- A bought push latch holds a cabinet door by a magnet. This piece stands between latch and cabinet wall, and brings the magnet onto the door's steel lip.
- Datum: the wall's face, and the point midway between its two screw points, which are 29 mm apart vertically.
- The lip stands 10 to 26 mm out from the wall.
- Latch: foot 24 mm wide and 40 mm high, centred on the datum point, with slots for 3.5 mm screws at the same 29 mm. The magnet is 10 mm across and its axis lies 8 mm above the foot.
- As the door is pulled open, the magnet drags the latch forward, parallel to the wall, with 20 N.
- Indoors, dry, near room temperature.
- Quantity: 300 a year.

The thickness follows from the lip. Its middle is 18 mm from the wall and the magnet's axis is 8 mm above the latch's foot, so 10 mm is missing. Screwed straight to the wall, the magnet would reach from 3 to 13 mm and cover only 3 mm of the lip.

A piece of 25 x 10 mm aluminium flat bar, sawn 40 mm long, has that thickness as bought. Only two holes remain to be drilled. It needs no coating in a dry cabinet.

The block supports the whole foot. That matters because the 20 N acts 18 mm from the wall and tries to tip the latch: 20 x 18 / 12.5 = 29 N, shared by two screws, with the block's edge as the pivot.

The holes are 4.2 mm, clear of the 3.5 mm screws, so that the screws grip the wall and draw latch and block tight together.

The model, in OpenSCAD:

```openscad
// Latch packer. The brief's datum point is at [26.5, 0, -10]: the wall's face is z = -10,
// and the latch's foot lies on z = 0. x runs rearward, away from the door, and y is vertical.

$fn = 96;

SMALL_CLEAR = 4.2;
CATCH_HOLES = [[26.5, -14.5], [26.5, 14.5]];
PACKER_T = 10;
eps = 0.01;

// Holes under fasteners.
module holes(places, d) {
    for (at = places)
        translate([at[0], at[1], -PACKER_T - eps])
            cylinder(d = d, h = PACKER_T + 2 * eps);
}

module packer() {
    difference() {
        translate([CATCH_HOLES[0][0], 0, -PACKER_T / 2])
            cube([25, 40, PACKER_T], center = true);
        holes(CATCH_HOLES, SMALL_CLEAR);
    }
}

packer();
```
